- Holds the fixed nut of a ball screw that raises and lowers an X-ray detector.
- Datum: face of a bracket wall; the screw's axis runs parallel to it, 30 mm away. The wall is 15 mm thick and can be reached from behind.
- Nut: body 28 mm in diameter and 40 mm long, flange 48 mm, six M5 screws on a 38 mm circle. It goes in from above.
- Room: ±36 mm beside the axis; a moving frame's web lies 58 mm from the wall.
- Two inductive switches, which sense all metals at up to 4 mm, ride on that frame, 341 mm apart, 22 mm beside the axis, with their faces 56 mm from the wall. They should sense this part 2 mm past each end of a 290 mm travel.
- Axial force: up to 2.1 kN either way.
- Quantity: 150 a year.

The switches set two sizes. Height must be 341 - 290 - 4 = 47 mm, so that the block's ends trip them 2 mm past the travel. Depth is 54 mm, which leaves a 2 mm sensing gap. The block is its own switch flag.

I mill it from 6061-T6 in two set-ups. One small part with a bored seat does not justify a casting pattern. It is 60 mm wide, 6 mm clear of its neighbours on each side. The 28.02 mm bore locates the nut, and the flange rests on the top face with six M5 threads, 14 mm deep.

Four M6 threads in the foot take screws from behind the wall. The axial force acts 30 mm out, so it tips the block with 63 Nm. The two upper screws take about 1 kN each, which is little for M6.

The part in FreeCAD (millimetres):

```python
"""Nut block, z up. The wall's face is y = -274 and the screw's axis x = 0, y = -244; heights count from the centre of the X-ray arc."""

import math
import FreeCAD as App
import Part
from FreeCAD import Vector

UP, DOWN, FAR = Vector(0, 0, 1), Vector(0, 0, -1), Vector(0, 1, 0)


def polar(radius, angle, centre=(0, 0)):
    return centre[0] + radius * math.cos(math.radians(angle)), centre[1] + radius * math.sin(math.radians(angle))


def grid(us, vs):
    return [(u, v) for u in us for v in vs]


def both(half, middle=0):
    return middle - half, middle + half


RAIL_TOP = 30
NUT_BODY, NUT_CIRCLE = 28, 38
NUT_HOLE_ANGLES = (0, 45, 135, 180, 225, 315)
BRACKET_FACE = -274
FRAME_FACE = BRACKET_FACE + RAIL_TOP
FRAME_WEB = (-216, -204)
NUT_BLOCK_HALF, NUT_BLOCK_Z, NUT_BLOCK_SCREWS = 30, (643, 690), grid(both(22), (653, 672))


def block(xs, ys, zs):
    return Part.makeBox(xs[1] - xs[0], ys[1] - ys[0], zs[1] - zs[0], Vector(xs[0], ys[0], zs[0]))


def drill(points, way, d, depth):
    """Holes from points along way."""
    return [Part.makeCylinder(d / 2, depth, p, way) for p in points]


def nut_holes(circle, centre=(0, 0)):
    return [polar(circle / 2, a, centre) for a in NUT_HOLE_ANGLES]


nut_block = block(both(NUT_BLOCK_HALF), (BRACKET_FACE, FRAME_WEB[0] - 4), NUT_BLOCK_Z)
holes = drill([Vector(0, FRAME_FACE, NUT_BLOCK_Z[0])], UP, NUT_BODY + 0.02, NUT_BLOCK_Z[1] - NUT_BLOCK_Z[0])
holes += drill([Vector(x, y, NUT_BLOCK_Z[1]) for x, y in nut_holes(NUT_CIRCLE, (0, FRAME_FACE))], DOWN, 5, 14)
holes += drill([Vector(x, BRACKET_FACE, z) for x, z in NUT_BLOCK_SCREWS], FAR, 6, 18)

result = nut_block.cut(holes)
Part.show(result)
```
